This part closes the wiring side of a hand-held 10 A mains plug and keeps its three blades from moving. Distances are back from the plug's mouth and up from the joint into the cover. The body's grip is 27.2 mm wide with a round rear ending at 59, and its shroud ends at 18.7; its lip is 0.7 thick, set in 0.8, 3.4 high, with 3 mm gaps at 44. An M2.5 screw at 27.3 comes from the body, whose screw boss stands 5.6 below the joint, into a nut 5 across flats and 2 thick. Line and neutral, 7 off centre and 2 thick, have top edges 4.2 up and rear edges at 24.6; the earth blade's neck ends at 24.7, and its tail, 2.9 up, passes 2.7 beside the screw axis. A 10.4 mm cord-guard neck leaves at the rear, centred on the joint. Each blade may be pushed back with 50 N; V-0 plastic, 500,000 a year.

A straight-pull moulding in PA6 V0 does all this without slides, because every rib points at the joint and the nut pocket is cored from outside. The pocket is 4.75 mm across flats at the bottom, so the nut presses in, and the screw pulls it further home.

The nut's boss ends 2.9 mm up and holds the earth tail down. From it a tube, 5 mm wide, insulates the screw and stands 0.1 mm behind the earth blade. It ends 0.15 mm short of the body's boss, so the rims are pressed first.

Keepers touch the top edges of line and neutral, and 1.2 mm stops stand 0.1 mm behind them. The stops only back up the blades' own fixing: one stop taking all 50 N would bend at 50 x 1.45 / 0.85 = 85 MPa. The rebate leaves the lip 0.1 mm of play and flares at its mouth. Round the guard's neck the cover stays 0.4 mm clear, so the cord can't lever it.

The part in FreeCAD (millimetres):

```python
"""Cover, built with its open side toward +z: x = 0 is the plug's mouth and z = 0 the joint. Back is -x; up, in the brief and in the comments, is -z."""

from math import radians, sin, tan
import FreeCAD as App
import Part
from FreeCAD import Vector

WALL, INSIDE_R, ROOT_R = 1.5, 0.8, 0.4
DRAFT, RIB_DRAFT = 1, 0.5
PLAY, GAP, ENTRY = 0.1, 0.2, 0.3  # beside what locates, between what must not touch, chamfer that leads the cover in
RECESS_DEPTH = 17
BLADE_W, BLADE_T = 4, 2
POLE_PITCH, EARTH_OFFSET = 14, 4
SHROUD_L = 18.7
SHROUD_H = 20
CONTACT_WALL = 3
GRIP_W, GRIP_FLAT, ROUND_X, REAR_X, GRIP_R, REAR_R = 27.2, 18.3, -48, -59, 2, 1
HALF_H = 9  # each shell, from its flat to the rim
GROOVES, GROOVE_X, GROOVE_PITCH = 5, -40.6, 3.1
GROOVE_L, GROOVE_W, GROOVE_SLOPE, GROOVE_SIDE, GROOVE_R = 15.5, 1.8, 0.8, 0.25, 0.3
GROOVE_DEPTH = 0.5
LIP_T, LIP_H, KEY_X, KEY_L, FLARE = 0.7, 3.4, -44, 3, 20
EYE_X, EYE_RELIEF = -55.7, 0.4  # front of the eye that holds the guard, and the cover's room round the guard
SCREW_X = -27.3
SCREW_HOLE = 2.9
SCREW_BOSS_H = 3.4
TUBE_D, TUBE_OVAL, PRELOAD = 5, 1, 0.15  # the screw presses the rims together by PRELOAD before the tube seats
NUT_AF, NUT_H = 5, 2  # ISO 4032 M2.5
NUT_FIT, NUT_LEAD_IN, NUT_POCKET, NUT_BOSS_D = 0.25, 8, 4.2, 7.8
ROOT_W = 4.6
BEND_R = 1.6
RELIEF = 1.6
SHOULDER = 1.2
POLE_NECK = (-CONTACT_WALL - RELIEF, -7.6)
EARTH_FOLD = ROOT_W / 2
STOP_T = 1.2
STOP_W = 4
KEEPER_L = 10
GUARD_ROOT_D = 10.4
LEAN, RIB_LEAN = tan(radians(DRAFT)), tan(radians(RIB_DRAFT))
FLOOR = WALL - HALF_H
AXIS_Z = HALF_H - SHROUD_H / 2
POLE_Z, EARTH_Z = AXIS_Z + EARTH_OFFSET / 2, AXIS_Z - EARTH_OFFSET / 2
POLE_TOP = POLE_Z + BLADE_W / 2 + SHOULDER
EARTH_SEAT = EARTH_Z + EARTH_FOLD + BEND_R
EARTH_PAD_Z = EARTH_SEAT + BLADE_T

ORIGIN = Vector(0, 0, 0)
X, Y, Z = Vector(1, 0, 0), Vector(0, 1, 0), Vector(0, 0, 1)


def drafted_block(length, width, height, draft):
    """A block centred on the z axis that stands on z = 0 and narrows upward by its draft."""
    x, y, lean = length / 2, width / 2, height * tan(radians(draft))
    wedge = Part.makeWedge(-x, 0, -y, lean - y, lean - x, x, height, y, y - lean, x - lean)
    return wedge.rotated(ORIGIN, X, 90)


def drafted_slot(pitch, width, height, draft):
    """A slot along y, with its round ends pitch apart, that stands on z = 0 and narrows upward by its draft."""
    base, top = width / 2, width / 2 - height * tan(radians(draft))
    section = Part.makePolygon([
        Vector(-base, -pitch / 2, 0),
        Vector(base, -pitch / 2, 0),
        Vector(top, -pitch / 2, height),
        Vector(-top, -pitch / 2, height),
        Vector(-base, -pitch / 2, 0),
    ])
    middle = Part.Face(section).extrude(Vector(0, pitch, 0))
    end = Part.makeCone(base, top, height, Vector(0, pitch / 2, 0), Z, 180)
    return middle.fuse([end, end.rotated(ORIGIN, Z, 180)]).removeSplitter()


def drafted_hexagon(flats, height, draft):
    """A hexagon with corners on the x axis, measured over its flats, that narrows upward by its draft."""
    slab = drafted_block(2 * flats, flats, height, draft)
    return slab.common(slab.rotated(ORIGIN, Z, 60)).common(slab.rotated(ORIGIN, Z, 120))


def rounded_rectangle(centre, length, width, radius):
    """A wire parallel to the joint, with rounded corners."""
    x, y = length / 2 - radius, width / 2 - radius
    corners = [(x, y, 0), (-x, y, 90), (-x, -y, 180), (x, -y, 270)]
    arcs = [Part.makeCircle(radius, centre + Vector(cx, cy, 0), Z, a, a + 90) for cx, cy, a in corners]
    edges = []
    for i, arc in enumerate(arcs):
        edges.append(Part.makeLine(arcs[i - 1].Vertexes[-1].Point, arc.Vertexes[0].Point))
        edges.append(arc)
    return Part.Wire(edges)


def half_grip(inset, front, front_lean=0):
    """A solid half of the grip from its rear to x = front, inset from the outside."""
    side, depth = GRIP_W / 2 - inset, HALF_H - inset
    flat = GRIP_FLAT / 2 - inset * tan(radians(45 / 2))
    knee = (flat + depth - side) / (1 - LEAN)

    # profile, with its knee rounded
    radius = GRIP_R - inset / 2
    bottom = Vector(ROUND_X, flat, -depth)
    corner = Vector(ROUND_X, side - knee * LEAN, -knee)
    rim = Vector(ROUND_X, side, 0)
    down, up = (bottom - corner).normalize(), (rim - corner).normalize()
    half_angle = down.getAngle(up) / 2
    setback = radius / tan(half_angle)
    start, end = corner + down * setback, corner + up * setback
    middle = corner + (down + up).normalize() * (radius / sin(half_angle) - radius)
    lines = Part.makePolygon([end, rim, Vector(ROUND_X, 0, 0), Vector(ROUND_X, 0, -depth), bottom, start])
    profile = Part.Face(Part.Wire(lines.Edges + [Part.Arc(start, middle, end).toShape()]))

    straight = profile.extrude(Vector(front - ROUND_X, 0, 0))
    # side view, with the drafts of the rear and the front
    rear, h = REAR_X + inset, 2 * HALF_H
    side_view = Part.Face(Part.makePolygon([
        Vector(rear - h * LEAN, -GRIP_W, h),
        Vector(front + h * front_lean, -GRIP_W, h),
        Vector(front - h * front_lean, -GRIP_W, -h),
        Vector(rear + h * LEAN, -GRIP_W, -h),
        Vector(rear - h * LEAN, -GRIP_W, h),
    ])).extrude(Vector(0, 2 * GRIP_W, 0))
    grip = (
        profile.revolve(Vector(ROUND_X, 0, 0), Z, 180)
        .fuse([straight, straight.mirror(ORIGIN, Y)])
        .common(side_view)
        .removeSplitter()
    )
    rear_face = min(grip.Faces, key=lambda f: f.CenterOfMass.x)
    edges = [e for e in rear_face.Edges if e.CenterOfMass.z < -0.01]
    return grip.makeFillet(INSIDE_R if inset else REAR_R, edges)


def rim_band(height, play=0, draft=RIB_DRAFT):
    """The room along the rim's inside where the body's lip lies in the cover; a gap on each side keys them lengthwise."""
    inset = WALL - LIP_T - play
    rear, front = REAR_X + inset, -RECESS_DEPTH
    key = drafted_block(KEY_L - 2 * play, GRIP_W, height, -draft).translated(Vector(KEY_X, 0, 0))
    # the grip's outline at the rim, inset from the outside, between two values of x
    outline = (
        drafted_slot(-ROUND_X, GRIP_W - 2 * inset, height, draft)
        .rotated(ORIGIN, Z, 90)
        .translated(Vector(ROUND_X / 2, 0, 0))
    )
    ends = drafted_block(front - rear, GRIP_W, height, draft).translated(Vector((rear + front) / 2, 0, 0))
    # turned over, to go down from the joint
    return outline.common(ends).cut(key).rotated(ORIGIN, X, 180)


def grip_grooves():
    """What the finger grooves take out of a shell's flat."""
    mouth = rounded_rectangle(ORIGIN, GROOVE_W, GROOVE_L, GROOVE_R)
    bottom = rounded_rectangle(
        Vector((GROOVE_SLOPE - GROOVE_SIDE) / 2, 0, GROOVE_DEPTH),
        GROOVE_W - GROOVE_SLOPE - GROOVE_SIDE,
        GROOVE_L - 2 * GROOVE_SIDE,
        GROOVE_R / 2,
    )
    groove = Part.makeLoft([mouth, bottom], True, True)
    return [
        groove.translated(Vector(GROOVE_X + (i - (GROOVES - 1) / 2) * GROOVE_PITCH, 0, -HALF_H))
        for i in range(GROOVES)
    ]


def guard_seat(relief=0):
    """The hole through the rear wall that takes the guard's neck."""
    radius, length = GUARD_ROOT_D / 2 + relief, EYE_X + WALL - REAR_X
    return Part.makeCone(radius + length * RIB_LEAN, radius, length, Vector(EYE_X + PLAY - length, 0, 0), X)


neck_front, neck_rear = (x - RECESS_DEPTH for x in POLE_NECK)

# the cover's half of the grip, hollowed, with a rebate for the body's lip, flared at its mouth
cover = (
    half_grip(0, -SHROUD_L - GAP, RIB_LEAN)
    .cut(half_grip(WALL, 0))
    .cut(rim_band(LIP_H + GAP, PLAY))
    .cut(rim_band(2 * ENTRY, ENTRY, FLARE))
)

# stops behind the line and neutral blades, down to their axis
stop_h = -POLE_Z - FLOOR
stop = drafted_block(STOP_T, STOP_W, stop_h, RIB_DRAFT)
stop_top = max(stop.Faces, key=lambda f: f.CenterOfMass.z)
stop = stop.makeChamfer(ENTRY, [e for e in stop_top.Edges if abs(e.CenterOfMass.x) > 0.01])
stops = [
    stop.translated(Vector(neck_rear - PLAY - STOP_T / 2, s * (POLE_PITCH + BLADE_T) / 2, FLOOR))
    for s in (-1, 1)
]

# keepers that hold those blades down on their seats, and brace the stops
keeper = drafted_block(KEEPER_L, STOP_T, -POLE_TOP - FLOOR, RIB_DRAFT)
keepers = [
    keeper.translated(Vector(neck_front - GAP - KEEPER_L / 2, s * POLE_PITCH / 2, FLOOR))
    for s in (-1, 1)
]

# nut boss, which holds the earth blade down
nut_boss_h = -EARTH_PAD_Z - FLOOR
nut_boss = Part.makeCone(
    NUT_BOSS_D / 2, NUT_BOSS_D / 2 - nut_boss_h * LEAN, nut_boss_h, Vector(SCREW_X, 0, FLOOR)
)
cover = cover.fuse(stops + keepers + [nut_boss]).removeSplitter()
boss_root = [e for e in cover.Edges if e.isClosed() and abs(e.CenterOfMass.z - FLOOR) < 0.01]
cover = cover.makeFillet(ROOT_R, boss_root)

# hexagon pocket that leads the nut in, and grips its flats at the bottom
lead_in = drafted_hexagon(NUT_AF + 2 * GAP, NUT_POCKET - NUT_H, NUT_LEAD_IN)
lead_in = lead_in.translated(Vector(SCREW_X, 0, -HALF_H))
nut_seat = drafted_hexagon(NUT_AF - NUT_FIT, NUT_H, 0)
nut_seat = nut_seat.translated(Vector(SCREW_X, 0, NUT_POCKET - NUT_H - HALF_H))
cover = cover.cut(grip_grooves()).cut(lead_in).cut(nut_seat)

# tube that insulates the screw and backs the earth blade
tube_h = EARTH_PAD_Z + HALF_H - SCREW_BOSS_H - PRELOAD
tube = drafted_slot(TUBE_OVAL, TUBE_D, tube_h, RIB_DRAFT)
tube_top = max(tube.Faces, key=lambda f: f.CenterOfMass.z)
tube = tube.makeChamfer(ENTRY, tube_top.Edges)
tube = tube.translated(Vector(SCREW_X, -TUBE_OVAL / 2, -EARTH_PAD_Z))
screw_hole = Part.makeCone(
    SCREW_HOLE / 2,
    SCREW_HOLE / 2 - 2 * HALF_H * RIB_LEAN,
    2 * HALF_H,
    Vector(SCREW_X, 0, tube_h - EARTH_PAD_Z),
    Vector(0, 0, -1),
)
cover = cover.fuse(tube).cut(screw_hole).cut(guard_seat(EYE_RELIEF)).removeSplitter()

result = cover
Part.show(result)
```
